In a fruit-cutting gripper, one pinion moves two jaws through two identical racks. Each rack slides in a greased channel and carries a finger.

Datum: the pinion's axis and the guide's front face; "out" is the jaw's opening direction.
- Pinion: module 0.6, 18 teeth, 7.5 mm wide.
- Channel: 8.1 mm deep behind the front face, 7.1 mm high, starting 4.75 mm from the axis. It is closed 28.5 mm inwards (corner radius 2.5 mm) and open at the case's side, 30 mm outwards.
- A 3 mm cover has a slot 7.6 mm high, from 1.2 to 26.8 mm outwards.
- Finger, jaw shut: seat 11 mm outwards; two M3 screws from outside, 10 and 16 mm ahead of the front face. A groove in the finger, 7.05 mm high, takes in the outer 3 mm of the rack's post.
- Travel: 15 mm outwards.
- Load: 220 N along the travel, 63 mm ahead of the front face; up to 370 N at the teeth.
- Dust and juice. 40 a year.

The load acts far ahead of the channel, so bending counts more than the teeth. A post for the finger rises from the rack in one piece, 9 mm along the travel and 7 mm high. At its root, 220 N × 63 mm / (7 × 9² / 6 mm³) gives about 147 MPa. The last tooth gap runs on up the post and leaves about 89 of these 94.5 mm³, which makes it about 156 MPa. At sharp inside corners the stress would peak at every cut, so both corners at the root have a radius of 0.5 mm, which stays 0.3 mm clear of the ends of the cover's slot. A screwed-on post would have its weakest point right there.

With the teeth at up to 370 N and sliding faces in dust, I choose 16MnCr5. The teeth are case hardened, and the sliding faces are ground to 7 × 8 mm, which leaves 0.1 mm in the channel. Juice rusts this steel, so the rack is then blackened and oiled. The rack is milled from flat bar, its teeth with a form cutter.

It is 55.5 mm long. The tail stays 3 mm short of the channel's end when shut. The head ends flush with the case when shut, so it fills the channel's mouth at every position and keeps coarse dirt out. Fine dust and juice still get through the 0.1 mm of play, so rack and channel must be cleaned and greased after each day's picking. Fourteen tooth gaps cover the 15 mm of travel with some to spare at both ends.

The model, in CadQuery:

```python
"""Rack."""

import math
import cadquery as cq

LEAD = 0.5
CASE_WIDTH = 60
MODULE = 0.6
BACKLASH = 0.06
RACK_WIDTH = 8
RACK_HEIGHT = 7
RACK_TAIL = 25.5
RACK_HEAD = CASE_WIDTH / 2
POST_SIDES = (2, 11)
POST_LENGTH = 20
POST_ROOT = 0.5  # radius of the inside corners at the post's root, where it bends most
POST_SCREWS = (10, 16)


def rack_outline():
    """The rack lies on its back with x along it, outwards; the post for the finger reaches toward +y.
    With the jaw shut, the pinion's axis is at x = 0, z = 11.8, and the guide's front face at y = 0.05."""
    near, far = POST_SIDES
    return [(-RACK_TAIL, -RACK_WIDTH), (RACK_HEAD, -RACK_WIDTH), (RACK_HEAD, 0), (far, 0), (far, POST_LENGTH), (near, POST_LENGTH), (near, 0), (-RACK_TAIL, 0)]


def rack_gaps():
    step = math.pi * MODULE
    return [step * (k + 0.5) for k in range(-12, 2)]


def rack_holes():
    near, far = POST_SIDES
    return (
        cq.Workplane("YZ", origin=(near, 0, 0))
        .pushPoints([(y, RACK_HEIGHT / 2) for y in POST_SCREWS])
        .circle(3 / 2)
        .extrude(far - near)
    )


half, slope, line = math.pi * MODULE / 4 + BACKLASH / 2, math.tan(math.radians(20)), RACK_HEIGHT - MODULE
near, far = POST_SIDES

rack = (
    cq.Workplane("XY")
    .polyline(rack_outline())
    .close()
    .extrude(RACK_HEIGHT)
    .edges("|Z and (<X or >X or >Y)")
    .chamfer(LEAD)
    .edges("|Z")
    .edges(cq.selectors.BoxSelector((near - 0.1, -0.1, 0), (far + 0.1, 0.1, RACK_HEIGHT)))
    .fillet(POST_ROOT)
)

gaps = cq.Workplane("XZ")
for x in rack_gaps():
    gaps = gaps.polyline(
        [(x + s * (half + h * slope), line + h) for s, h in ((-1, MODULE), (-1, -1.25 * MODULE), (1, -1.25 * MODULE), (1, MODULE))]
    ).close()

result = rack.cut(gaps.extrude(2 * POST_LENGTH, both=True)).cut(rack_holes())
```
